The robot's encoder battery must be changed from outside the base. Please design the lid, which also carries the battery pack so that both come out together.

From the centre of the opening: the window in the casting is 60 × 44 mm. The milled seat round it is 92 × 72 mm with 8 mm corners and has four M4 threads at 74 × 54 mm. A foam seal and steel spacers hold the lid 1 mm off the seat. The pack weighs 48 g. Its holder is 55 × 39 mm with a 3 mm base and takes two M3 × 6 screws, 32 mm apart on the long centre line. The holder's screws may not stand out of the lid's outer face. 300 a year, in a dusty welding shop.

With 48 g to carry, thread length and stiffness over the seal decide the thickness, not strength. A 3 mm plate of S235 gives an M3 thread six turns. The M3 × 6 screws pass the holder's 3 mm base and end flush with the outer face.

The plate is 88 × 68 mm with 6 mm corners, which leaves 2 mm all round in the seat. Four 4.5 mm holes at 74 × 54 mm take the lid's screws. The two M3 threads lie on the long centre line, so the pack hangs centred and passes the window with 2.5 mm on every side.

Outline and screw holes are laser-cut, the two threads drilled and tapped. Tumbling takes off the burrs before the powder coat.

The model, in build123d:

```python
"""Battery hatch."""

import math
from typing import NamedTuple
from build123d import *

PITCH = {3: 0.5, 4: 0.7, 5: 0.8, 6: 1, 8: 1.25, 10: 1.5, 12: 1.75, 14: 2}
CLEAR = {3: 3.4, 4: 4.5, 5: 5.5, 6: 6.6, 8: 9, 10: 11, 12: 13.5, 14: 15.5, 16: 18}
FACING = {"+Z": ((1, 0, 0), (0, 0, 1)), "-Z": ((1, 0, 0), (0, 0, -1)), "-Y": ((1, 0, 0), (0, -1, 0)),
          "+Y": ((1, 0, 0), (0, 1, 0)), "+X": ((0, 1, 0), (1, 0, 0)), "-X": ((0, -1, 0), (-1, 0, 0))}


def facing(way, x=0, y=0, z=0):
    return Plane((x, y, z), *FACING[way])


def polar(radius, angle, centre=(0, 0)):
    return centre[0] + radius * math.cos(math.radians(angle)), centre[1] + radius * math.sin(math.radians(angle))


def four(width, height, x=0, y=0):
    return [(x + i * width / 2, y + j * height / 2) for i, j in ((-1, -1), (1, -1), (1, 1), (-1, 1))]


def oblong(width, height, radius, x=0, y=0):
    return [(*p, radius) for p in four(width - 2 * radius, height - 2 * radius, x, y)]


def arcs_of(corners, inset=0):
    """Start, middle and end of each corner's arc. Corners are (x, y, radius) of their centres, anticlockwise; a hollow one has a negative radius."""
    normals = [math.degrees(math.atan2(b[1] - a[1], b[0] - a[0]) - math.acos((a[2] - b[2]) / math.dist(a[:2], b[:2])))
               for a, b in zip(corners, [*corners[1:], corners[0]])]
    arcs = []
    for k, (x, y, radius) in enumerate(corners):
        start = normals[k - 1]
        sweep = (normals[k] - start) % 360 - (360 if radius < 0 else 0)
        arcs.append([polar(radius - inset, start + share * sweep, (x, y)) for share in (0, 0.5, 1)])
    return arcs


def outline(corners, inset=0, plane=Plane.XY):
    """A sketch of arcs joined by their tangents."""
    with BuildSketch(plane) as sketch:
        if len(corners) == 1:
            with Locations(corners[0][:2]):
                Circle(corners[0][2] - inset)
        else:
            arcs = arcs_of(corners, inset)
            with BuildLine():
                for k, arc in enumerate(arcs):
                    Line(arcs[k - 1][2], arc[0])
                    ThreePointArc(*arc)
            make_face()
    return sketch.sketch


def revolved(profile, plane=Plane.XY):
    """Points (radius, height) or (radius, height, fillet) turned about a plane's normal."""
    with BuildPart() as solid:
        with BuildSketch(Plane.XZ) as half:
            with BuildLine():
                Polyline([p[:2] for p in profile], close=True)
            make_face()
            for point in profile:
                if len(point) == 3:
                    fillet(half.vertices().sort_by_distance((*point[:2], 0))[0], point[2])
        revolve(axis=Axis.Z)
    return plane.location * solid.part


class Holes(NamedTuple):
    """Drilled holes below the plane; tapped if thread gives a depth. seat: diameter and height of a spot face or counterbore above the plane."""
    name: str
    plane: Plane
    points: list
    d: float
    depth: float
    thread: float = 0
    seat: tuple = ()
    fine: float = 0
    point: float = 140
    reamed: bool = False

    @property
    def pitch(self):
        return self.fine or PITCH[self.d]

    @property
    def drill(self):
        return round(self.d - self.pitch + 0.01, 1) if self.thread else self.d

    def places(self, lift=0):
        return [self.plane.location * Pos(*p, lift) for p in self.points]

    def cut(self):
        r = self.drill / 2
        profile = [(0, -self.depth - r / math.tan(math.radians(self.point / 2))), (r, -self.depth)]
        profile += [(r, -self.thread), (self.d / 2, -self.thread), (self.d / 2, 0)] if self.thread else [(r, 0)]
        profile += [(self.seat[0] / 2, 0), (self.seat[0] / 2, self.seat[1]), (0, self.seat[1])] if self.seat else [(0, 0)]
        hole = revolved(profile)
        with Locations(self.places()):
            add(hole, mode=Mode.SUBTRACT)


def machine(cuts):
    """Takes the listed faces, bores and holes out of the part that is being built."""
    for feature in cuts:
        feature.cut()


HATCH_FACE = facing("-Y", -186, -99, 93)
HATCH = oblong(88, 68, 6)
HATCH_TAPS = Holes("battery hatch", HATCH_FACE, four(74, 54), 4, 16, 13)
HATCH_T = 3
BATTERY_TAPS = Holes("battery holder", Plane.XY.offset(HATCH_T), [(-16, 0), (16, 0)], 3, 7, 5)


def blank(corners, *hole_sets, windows=()):
    """A flat outline with windows and sets of (diameter, points)."""
    with BuildSketch() as flat:
        add(outline(corners))
        for window in windows:
            add(outline(window), mode=Mode.SUBTRACT)
        for d, points in hole_sets:
            with Locations(points):
                Circle(d / 2, mode=Mode.SUBTRACT)
    return flat.sketch


def battery_hatch_blank():
    return blank(HATCH, (CLEAR[4], HATCH_TAPS.points))


flat = battery_hatch_blank()
thickness = HATCH_T
cuts = [BATTERY_TAPS]

with BuildPart() as piece:
    extrude(flat, thickness, dir=(0, 0, 1))
    machine(cuts)

result = piece.part
```
